This lid closes a battery module's drawn aluminium tray for good and keeps its four pouch cells lightly pressed. Datum: centre of the case's base, x to the front, z up.

The tray is 298.2 x 218.2 mm inside, with a hooked flange to seam onto. Nothing may rise above z = 35.5. Four steel sleeves, 16 mm across with mouths coned from 10 to 9 mm over 0.15 mm, end at z = 30.8 at (136, ±95) and (-138, ±78). M8 bolts clamp the lid onto them with 15 kN each, through 16 mm distance pieces.

The stack's top is at z = 29.0, with cell faces of 220 x 190 mm centred on x = -8.5. A foam pad 1.5 mm thick lies on it and gives 10 kPa when squeezed by a third. Aim for 100 N or more on new cells. The stack may sit 0.8 mm low or swell by 2.2 mm. Vent notches match the tray's: 28 mm wide at the rear centre, 25 mm at the front, y = ±76. 1,200,000 a year.

The lid has to be a hard seat at its ends and a soft spring in its middle. One pressing in 0.6 mm aluminium 3003-H14 does both.

The flat end bands have their underside at z = 30.8, right on the sleeves, with 0.15 mm dimples that centre them. Between the bands a field rises 2.2 mm, which leaves 4 mm over the stack for swelling.

In the field lies a rounded dish with shallow slopes. Once closed, its flat bottom of 123 x 102 mm stands 1.0 mm above the stack and squeezes the pad by a third: 10 kPa over 12,200 mm² is about 122 N. The dish is pressed 2 mm deeper than it sits, so it follows a stack that is 0.8 mm low. It can rise 4.4 mm before it passes the rim, though full swelling will leave some set. The force still has to be measured.

The edge turns up inside the tray's wall and hooks over its flange as a double seam, interrupted only at the three notches.

The model, in build123d:

```python
"""Lid."""

from math import atan, degrees
from build123d import *

LENGTH, WIDTH, HEIGHT, SHEET = 303, 223, 35, 0.6
TRAY_L, TRAY_W = LENGTH - 6 * SHEET, WIDTH - 6 * SHEET  # three of the seam's five layers lie outside the wall
CORNER_R = 15
LID_R = 1.5
LID_SINK = 3.6
HOOK, CURL_Z = 1, HEIGHT - 2.5 * SHEET  # overlap of the seam's hooks; where they start to curl
LID_HOOK = ((2 * SHEET, -180), HOOK, (SHEET, -180), HOOK)
CELL_X = -8.5  # middle of the cells, and of all that is pressed in over them
FIELD, FIELD_H, FIELD_RUN, FIELD_R = (234, 204, 6), 2.2, 4, 2  # outlines are length, width, corner radius
DISH = [((189, 150, 28), 0), ((156, 126, 24), 1.2), ((123, 102, 20), 3)]  # outlines, and their depths in the field
BAND_Z = HEIGHT - LID_SINK
REAR_NOTCH, FRONT_NOTCH, NOTCH_Y, NOTCH_IN, NOTCH_R = 28, 25, 76, 6, 2
NOTCHES = [(-LENGTH / 2, 0, REAR_NOTCH), (LENGTH / 2, -NOTCH_Y, FRONT_NOTCH), (LENGTH / 2, NOTCH_Y, FRONT_NOTCH)]
FRONT_X, FRONT_Y, REAR_X, REAR_Y = 136, 95, -138, 78
BOLTS = [(x, side * y) for x, y in ((FRONT_X, FRONT_Y), (REAR_X, REAR_Y)) for side in (-1, 1)]
BOLT_D = 9  # ISO 273 medium clearance for M8
DIMPLE_D, DIMPLE_H = 10, 0.15


def strip(start, moves, thickness):
    """Section of bent sheet. Its middle line starts along +x; a move is a length, or a radius and an angle."""
    with BuildSketch() as section:
        with BuildLine():
            at, way = Vector(start), Vector(1, 0)
            for move in moves:
                edge = JernArc(at, way, *move) if isinstance(move, tuple) else Line(at, at + way * move)
                at, way = edge @ 1, edge % 1
        trace(line_width=thickness)
    return section.sketch


def plan(inset):
    """The tray's outline, set in from its wall."""
    with BuildSketch() as outline:
        RectangleRounded(TRAY_L - 2 * inset, TRAY_W - 2 * inset, CORNER_R - inset)
    return outline.sketch


def pan(form, z, radius, hook):
    """Sheet that follows the top of form, turns up all round at height z, and ends in its half of the seam."""
    bend = radius - SHEET / 2
    with BuildPart() as sheet:
        add(form)
        add(form.moved(Pos(Z=-SHEET)), mode=Mode.SUBTRACT)
        with BuildSketch(Plane.XZ):
            add(strip((form.bounding_box().max.X, z - SHEET / 2), [(bend, 90), CURL_Z - z + SHEET - radius, *hook], SHEET))
        sweep(path=plan(0).wire())
    return sheet.part


def drawn_lid(hook, free=0):
    with BuildPart() as form:
        extrude(plan(LID_R + SHEET).moved(Pos(Z=BAND_Z)), amount=-HEIGHT)
        with BuildSketch(Pos(CELL_X, 0, BAND_Z)):
            RectangleRounded(*FIELD)
        extrude(amount=FIELD_H, taper=degrees(atan(FIELD_RUN / FIELD_H)))
        foot, *_, top = form.edges(Select.LAST).group_by(Axis.Z)
        fillet(foot + top, FIELD_R)
        for outline, depth in DISH:  # the shallow spring that bears on the cells
            with BuildSketch(Pos(CELL_X, 0, BAND_Z + FIELD_H - depth * (1 + free / DISH[-1][1]))):
                RectangleRounded(*outline)
        loft(mode=Mode.SUBTRACT)
        with Locations([(x, y, BAND_Z - DIMPLE_H / 2) for x, y in BOLTS]):
            Cone(BOLT_D / 2, DIMPLE_D / 2, DIMPLE_H, mode=Mode.SUBTRACT)
    return pan(form.part, BAND_Z, LID_R, hook)


hook = LID_HOOK
free = 0

with BuildPart() as lid:
    add(drawn_lid(hook, free))
    with BuildSketch():
        with Locations(BOLTS):
            Circle(BOLT_D / 2)
        for x, y, width in NOTCHES:
            with Locations((x, y)):
                RectangleRounded(2 * NOTCH_IN, width, NOTCH_R)
    extrude(amount=2 * HEIGHT, mode=Mode.SUBTRACT)

result = lid.part
```
